- Houses the pilot's camera and a radio antenna under the front of a quadcopter.
- Datum: body's middle, nose toward −y, z = 0 at the body's underside.
- Belly plate: underside at z = −2.5, 132 mm wide, front edge at y = −146. M3 threads above it at (±45, −127), 4 mm long from z = 0 up, take screws from below; a cable slot lies at (0, −98).
- Camera: 16 × 16 × 14 mm, looking forward at x = 0, z = −28, its front at y = −169. The M12 lens screws in from ahead and turns to focus. Two M2 threads lie in the camera's underside at x = ±4, 10.5 mm behind its front.
- Antenna: 60 × 16 × 1 mm, 2.4 GHz, stuck on a flat floor.
- Propellers: 533 mm discs centred on (±302.5, −304.5), near z = 0.
- Arm hinges: from x = ±74 outward, y = −139 to −89, down to z = −13.9. As the arms fold, the hinges reach in to x = ±70.6 between y = −130.5 and −108.
- Loads: own weight and wind. Rain runs down the body's front.
- 120 a year.

The housing needs a thin faceted shell, a camera seat and screw posts in one piece, and must let radio through. Sintered PA12 does that without a mould, and the powder leaves through the open top.

The floor is 1.6 mm thick. The shell's walls are mostly 1.8 mm and thin to 1.5 mm low on the cheeks; the arch over the lens is 1 mm at its crown. The shell tapers from the belly to a floor at z = −43, with a snout in front for the camera. At the cheeks it stays about 12 mm outside the propeller discs.

The camera sits on a saddle and is screwed from below, so its lens stays free to turn for focus. The lens passes a 12.4 mm hole in a 2 mm wall.

Two 10 mm posts reach up to the belly plate. Their screws sit deep inside, with 3.5 mm of nylon under the heads, so short M3 × 10 screws are enough.

A lip laps under the plate's front edge and front corners against water running down the body. What still enters leaves through two 6 mm drains near the front of the floor. The floor runs 9 mm further forward and the snout's hollow cheeks 22 mm, so a little water stays there while the nose is down and leaves once the aircraft levels.

The model, in CadQuery:

```python
"""Camera nose."""

import cadquery as cq

CLEAR = {2: 2.4, 3: 3.4, 4: 4.5}
RAIL_IN = 74
RAIL_T = 11
RAIL_OUT = RAIL_IN + RAIL_T
BEAM_NOSE = 159
BEAM_FLOOR_SCREW = (45, -127)
BELLY_T = 2.5
NOSE_WALL, NOSE_BACK = 1.6, -90
NOSE_LIP, NOSE_LIP_X = (-141, -134), 60  # reaches under the belly plate, at the front and at the cheeks, and keeps out what drips from the body's front
NOSE_DRAIN, NOSE_DRAIN_D = (35, -147), 6  # near the floor's front, just behind the snout
NOSE_ROWS = [(-BELLY_T, 73, 50, -150), (-11, 73.5, 50, -160), (-29, 70.5, 47, -166), (-43, 62, 43, -161)]
SNOUT_ROWS = [(-18, 36, 31, -174), (-42, 44, 38, -178), (-49, 39, 34, -168)]
BROW_HALF, BROW_DIP = 17, 3  # the facet above the snout dips to the middle
CAMERA_Z, CAMERA_Y, CAMERA_WALL, CAMERA_THREAD = -28, -171, 2, 12
CAMERA_SIZE = (16, 16, 14)
CAMERA_SCREWS = [(-4, 10.5), (4, 10.5)]
CAMERA_SEAT = 3


def both_sides(half):
    """A closed outline from its half at +x."""
    return [*half, *[(-x, y) for x, y in reversed(half) if x]]


def across(y):
    """The plane square to Y at y, with x and z as its own coordinates."""
    return cq.Workplane("XZ", origin=(0, y, 0))


def inset(points, wall):
    """A counter-clockwise outline moved in by wall."""
    lines = []
    for a, b in zip(points, points[1:] + points[:1]):
        inward = cq.Vector(a[1] - b[1], b[0] - a[0]).normalized()
        lines.append((inward, inward.dot(cq.Vector(*a)) + wall))
    return [((c * n.y - d * m.y) / m.cross(n).z, (d * m.x - c * n.x) / m.cross(n).z) for (m, c), (n, d) in zip(lines[-1:] + lines, lines)]


def facets(heights, outlines):
    wires = [cq.Wire.makePolygon([(x, y, z) for x, y in points], close=True) for z, points in zip(heights, outlines)]
    return cq.Workplane(obj=cq.Solid.makeLoft(wires, True))


def nose_skin(wall=0.0):
    """With wall: the room inside, which is open at the top."""
    rows = [(NOSE_ROWS[0][0] + wall, *NOSE_ROWS[0][1:]), *NOSE_ROWS[:-1], (NOSE_ROWS[-1][0] + wall, *NOSE_ROWS[-1][1:])][not wall :]
    plans = [both_sides([(front, y + 0.6 * wall * (z > -20)), (cheek, -146), (cheek, -142), (cheek - 8, -134), (cheek - 12, NOSE_BACK)]) for z, cheek, front, y in rows]
    return facets([row[0] for row in rows], [inset(p, 1.1 * wall) for p in plans])


def snout_skin():
    plans = [both_sides([(front, y), (side, y + 9), (side, -152)]) for _, side, front, y in SNOUT_ROWS]
    return facets([r[0] for r in SNOUT_ROWS], plans)


def pins(places, z, d, height):
    """Upright cylinders that stand on z."""
    return cq.Workplane("XY", origin=(0, 0, z)).pushPoints(places).circle(d / 2).extrude(height)


def block(xs, ys, zs):
    size = [abs(b - a) for a, b in (xs, ys, zs)]
    return cq.Workplane("XY").box(*size).translate((sum(xs) / 2, sum(ys) / 2, sum(zs) / 2))


NOSE_SCREWS = [(s * BEAM_FLOOR_SCREW[0], BEAM_FLOOR_SCREW[1]) for s in (1, -1)]
NOSE_SEAT = 3.5  # under the heads of its screws
CAMERA_FRONT, CAMERA_FLOOR = CAMERA_Y + CAMERA_WALL, CAMERA_Z - CAMERA_SIZE[1] / 2
camera_screws = [(x, CAMERA_FRONT + back) for x, back in CAMERA_SCREWS]

floor, rim = NOSE_ROWS[-1][0], (-BELLY_T - NOSE_WALL, -BELLY_T)
room = nose_skin(NOSE_WALL).cut(block((-RAIL_OUT, RAIL_OUT), (-BEAM_NOSE, NOSE_LIP[0]), rim))
for s in (1, -1):
    room = room.cut(block((s * NOSE_LIP_X, s * RAIL_OUT), NOSE_LIP, rim))

brow, _, _, front = NOSE_ROWS[1]
# the brow, between the body and the snout
brow_facet = (
    across(front + 1)
    .polyline(both_sides([(BROW_HALF + 3, SNOUT_ROWS[0][0] - 1), (BROW_HALF, brow - 1), (0, brow - BROW_DIP)]))
    .close()
    .extrude(4)
)
nose = nose_skin().union(snout_skin()).union(brow_facet).cut(room)
nose = nose.cut(pins([(s * NOSE_DRAIN[0], NOSE_DRAIN[1]) for s in (1, -1)], floor, NOSE_DRAIN_D, NOSE_WALL))

# the arch round the lens
arch = (
    across(CAMERA_Y)
    .moveTo(9, -25)
    .threePointArc((0, -19), (-9, -25))
    .lineTo(-17, -41)
    .lineTo(17, -41)
    .close()
    .extrude(12)
)
nose = nose.cut(arch)

half = CAMERA_SIZE[0] / 2 + 0.2
nose = (
    nose
    .union(block((-half - 2, half + 2), (CAMERA_FRONT + 3, CAMERA_FRONT + CAMERA_SIZE[2]), (floor + 0.5, CAMERA_FLOOR + 3)))  # the camera's saddle
    .cut(block((-half, half), (CAMERA_FRONT, -150), (CAMERA_FLOOR, CAMERA_Z + half + 0.3)))
    .cut(pins(camera_screws, CAMERA_FLOOR - CAMERA_SEAT, CLEAR[2], CAMERA_SEAT))
    .cut(pins(camera_screws, SNOUT_ROWS[-1][0], 4.4, CAMERA_FLOOR - CAMERA_SEAT - SNOUT_ROWS[-1][0]))
)
for s in (1, -1):  # the snout's cheeks are hollow
    nose = nose.cut(block((s * 20, s * 31), (-172, -150), (-39, -21)))
nose = nose.cut(across(CAMERA_Y).center(0, CAMERA_Z).circle((CAMERA_THREAD + 0.4) / 2).extrude(-CAMERA_WALL))

nose = (
    nose
    .union(pins(NOSE_SCREWS, floor + 0.5, 10, -floor - BELLY_T - 0.5))
    .cut(pins(NOSE_SCREWS, floor, 7, -floor - BELLY_T - NOSE_SEAT))
    .cut(pins(NOSE_SCREWS, floor, CLEAR[3], -floor))
)

result = nose
```
